We need 3,000 a year of the section that encloses a servo motor's resolver. Taking its rear end as 0, a cover with a 102 mm spigot closes it there, held by four M4 screws at 50 mm sideways and 33 mm up or down from the axis. At 58 mm forward it meets a 115 mm square shield, also with a 102 mm spigot, and with a 4 mm dowel that stands out 6 mm, 52.5 mm below the axis and 21 mm to the right, seen from the rear. Four M6 screws on a 90 mm square clamp it to the shield; their heads are 12 mm across and 5 high, must lie below the rear end, and pull up to 9.5 kN each when the motor is hot. A terminal box stands on top, with two M4 screws at 13.5 mm, 32 mm either side of the middle. Its signal cable comes down through a bush 12.8 mm across at 28.5 mm, 31 mm to the right of the middle, seen from the rear. Coolant must stay out.

The section is the same from end to end, so it is a length of 6063-T6 extrusion, sawn and machined. The four 6.6 mm holes for the clamping screws are part of the profile, which saves drilling 58 mm deep.

The profile comes with a 100 mm hole and is bored to 102 mm, so the spigots and their O-rings meet a machined surface with lead-in chamfers. At the middle of each side 6.5 mm of wall is left; the corners are much thicker and take the threads.

Counterbores 13 mm wide and 8 deep put the screw heads 3 mm below the end. Under each head 79 mm² of metal carries 9.5 kN, or 120 MPa, which this alloy stands.

The box's M4 holes are blind, so they don't leak into the bore. A 14 mm hole for the signal cable clears the bush and breaks through.

The part in CadQuery (millimetres):

```python
"""Sensor housing: z runs forward from its rear end, x sideways and y up.

Stations run from the motor's mounting face, which puts the rear end at -284; the y given with a station is sideways, this part's x.
"""

import math
import cadquery as cq

FRAME = 115
CORNER_R = 12
HOUSING_FRONT, HOUSING_L = -56, 144
HOUSING_REAR = HOUSING_FRONT - HOUSING_L
REAR_SHIELD_L = 26
SENSOR_HOUSING_L = 58
REAR_SHIELD_END = HOUSING_REAR - REAR_SHIELD_L
SENSOR_HOUSING_END = REAR_SHIELD_END - SENSOR_HOUSING_L
LEAD_IN = 0.5
REGISTER = 102
TIE_PITCH = 90
TIE_SINK_D = 13
TIE_SINK = 8
DOWEL_AT = (21, -52.5)
DOWEL_DEPTH = 7
REAR_DOWEL_AT = (-DOWEL_AT[0], DOWEL_AT[1])
DOWEL_SLIP = 4.2
COVER_SCREW_PITCH = (100, 66)
COVER_TAP = 12
PITCH = {3: 0.5, 4: 0.7, 6: 1}
CLEAR = {3: 3.4, 4: 4.5, 6: 6.6}
BOX_AT = -241.5
BOX_SCREW_PITCH = (58, 64)
BOX_TAP = 11
SIGNAL_HOLE_AT = (-14, -31)
SIGNAL_HOLE_D = 14
SIGNAL_HOLE_DEPTH = 25


def tan(degrees):
    return math.tan(math.radians(degrees))


def half_section(points):
    """Half section of a round piece, from (diameter, z)."""
    return cq.Workplane("XZ").polyline([(d / 2, z) for d, z in points]).close()


def drill_depth(size, thread_l):
    return thread_l + 3 * PITCH[size]


def blind_hole(d, depth, size=None, thread_l=0):
    """A drilled hole down from z = 0, with its point; tapped to a size over thread_l."""
    mouth = [(size, 0), (size, -thread_l), (d, -thread_l)] if size else [(d, 0)]
    section = half_section([(0, 0), *mouth, (d, -depth), (0, -depth - d / 2 / tan(70))])
    return section.revolve(360, (0, 0), (0, 1))


def tapped_hole(size, thread_l):
    return blind_hole(size - PITCH[size], drill_depth(size, thread_l), size, thread_l)


def at_points(points, hole):
    """The hole at each point of a workplane, down from it."""
    return points.eachpoint(lambda loc: hole.val().moved(loc), True)


def box_screws(row):
    """(station, y) of the box's front (1) or rear (-1) screws."""
    return [(BOX_AT + row * BOX_SCREW_PITCH[0] / 2, side * BOX_SCREW_PITCH[1] / 2) for side in (1, -1)]


def sensor_housing_bore():
    return [(REGISTER + 2 * LEAD_IN, 0), (REGISTER, 2 * LEAD_IN), (REGISTER, SENSOR_HOUSING_L - 2 * LEAD_IN), (REGISTER + 2 * LEAD_IN, SENSOR_HOUSING_L)]


rear = cq.Workplane(cq.Plane(origin=(0, 0, 0), xDir=(1, 0, 0), normal=(0, 0, -1)))
front = cq.Workplane("XY", origin=(0, 0, SENSOR_HOUSING_L))
# the frame's top face, in (station, y)
top = cq.Workplane("ZX", origin=(0, FRAME / 2, -SENSOR_HOUSING_END))

bore = half_section([(0, 0), *sensor_housing_bore(), (0, SENSOR_HOUSING_L)]).revolve(360, (0, 0), (0, 1))

housing = (
    cq.Workplane("XY")
    .box(FRAME, FRAME, SENSOR_HOUSING_L, centered=(True, True, False))
    .edges("|Z")
    .fillet(CORNER_R)
    .cut(bore)
    # for the tie screws and their heads
    .copyWorkplane(rear)
    .rarray(TIE_PITCH, TIE_PITCH, 2, 2)
    .cboreHole(CLEAR[6], TIE_SINK_D, TIE_SINK)
    .cut(at_points(rear.rarray(*COVER_SCREW_PITCH, 2, 2), tapped_hole(4, COVER_TAP)))
    .cut(at_points(front.pushPoints([REAR_DOWEL_AT]), blind_hole(DOWEL_SLIP, DOWEL_DEPTH)))
    .cut(at_points(top.pushPoints(box_screws(-1)), tapped_hole(4, BOX_TAP)))
    .copyWorkplane(top)
    .pushPoints([(BOX_AT + SIGNAL_HOLE_AT[0], SIGNAL_HOLE_AT[1])])
    .cskHole(SIGNAL_HOLE_D, SIGNAL_HOLE_D + 2 * LEAD_IN, 90, depth=SIGNAL_HOLE_DEPTH)
)

result = housing
```
